The charge socket of a parcel vehicle sits in the middle of its tail, between the lamps. This cover closes the body round it.

- Datum: the socket's axis, and the mounting frame behind it.
- Socket: 50 mm in diameter, reaching 91 mm out from the frame.
- The body's outside is curved about an upright axis with a radius of 1,300 mm, and lies 83 mm out from the frame at the socket.
- Lamp covers begin 155 mm to each side. The covers above and below leave 169 mm between them. Both sizes are taken near the frame; further out the neighbours' sides slope away from this cover, by 2 degrees below and 3 degrees elsewhere.
- Two supports, 19 mm in diameter, stand 110 mm to each side at the socket's height.
- The vehicle's nose has an opening of the same outline, to be closed without a hole.
- Sun, rain, washing; painted in the body's colour.
- 200 a year for the tail.

At 200 a year a thin cover should need only a cheap tool, and one that also makes the nose's blank cover. Vacuum forming does that: the same forming, with a hole routed for the tail. ASA stands up to sun and takes paint.

The cover is a shallow tray, 306 x 159 mm at its rim, with a 3 mm wall. Seen square on, that leaves 2 mm to each lamp cover and 5 mm above and below. As the neighbours slope away, the gaps at the rim itself are 4.5 mm to each lamp cover, 7.5 mm above and 8 mm below. Its face follows the 1,300 mm curve. The sides run back to 56 mm from the frame, so the tray is 27 mm deep in the middle and 18 mm at its ends. They have 3 degrees of draft, and the face meets them in a 5 mm radius.

The 51 mm hole leaves 0.5 mm round the socket. The supports are bonded behind the face, so no screws show.

The model, in CadQuery:

```python
"""Socket panel, drawn in the vehicle's coordinates as if it sat at the nose: its outside faces -y, and z is up.
The socket's axis lies at x = 0, z = 575.5, and the front of the mounting frame at y = -947."""

import math
import cadquery as cq


def tan(degrees):
    return math.tan(math.radians(degrees))


WALL = 3
DRAFT = 3
EDGE_R = 5
NOSE = 1030
CROWN_R = 1300
SEAM = 3
PANEL_RIM, PANEL_FOOT = 955, 660
LAMP_ROW, CENTRE_PANEL_X, CENTRE_PANEL_RIM = 494, 153, 1003
LAMP_Z = (LAMP_ROW + PANEL_FOOT - SEAM) / 2
SOCKET_D = 50


def edge_radius(inset):
    return EDGE_R - 0.8 * inset


def crown(inset=0):
    """What lies behind the curved nose."""
    return (
        cq.Workplane("XY", origin=(0, CROWN_R - NOSE, 0))
        .circle(CROWN_R - inset)
        .extrude(1500)
    )


def panel_body(x0, x1, z0, z1, rim, inset):
    shift = inset - 10 * tan(DRAFT)
    outline = (
        cq.Sketch()
        .rect(x1 - x0 - 2 * shift, z1 - z0 - 2 * shift)
        .vertices()
        .fillet(9 - shift)
    )
    return (
        cq.Workplane("XZ", origin=((x0 + x1) / 2, 10 - rim, (z0 + z1) / 2))
        .placeSketch(outline)
        .extrude(90, taper=DRAFT)
        .intersect(crown(inset))
        .faces("<Y")
        .edges()
        .fillet(edge_radius(inset))
    )


CENTRE_PANEL = (-CENTRE_PANEL_X, CENTRE_PANEL_X, LAMP_ROW + 2, PANEL_FOOT - SEAM - 2, CENTRE_PANEL_RIM)

ahead_of_rim = (
    cq.Workplane("XY")
    .box(1200, 1100 - CENTRE_PANEL_RIM, 1500, centered=False)
    .translate((-600, -1100, 0))
)
opening = (
    cq.Workplane("XZ", origin=(0, -PANEL_RIM, LAMP_Z))
    .circle((SOCKET_D + 1) / 2)
    .extrude(100)
)

tray = (
    panel_body(*CENTRE_PANEL, 0)
    .cut(panel_body(*CENTRE_PANEL, WALL))
    .intersect(ahead_of_rim)
    .cut(opening)
)

result = tray
```
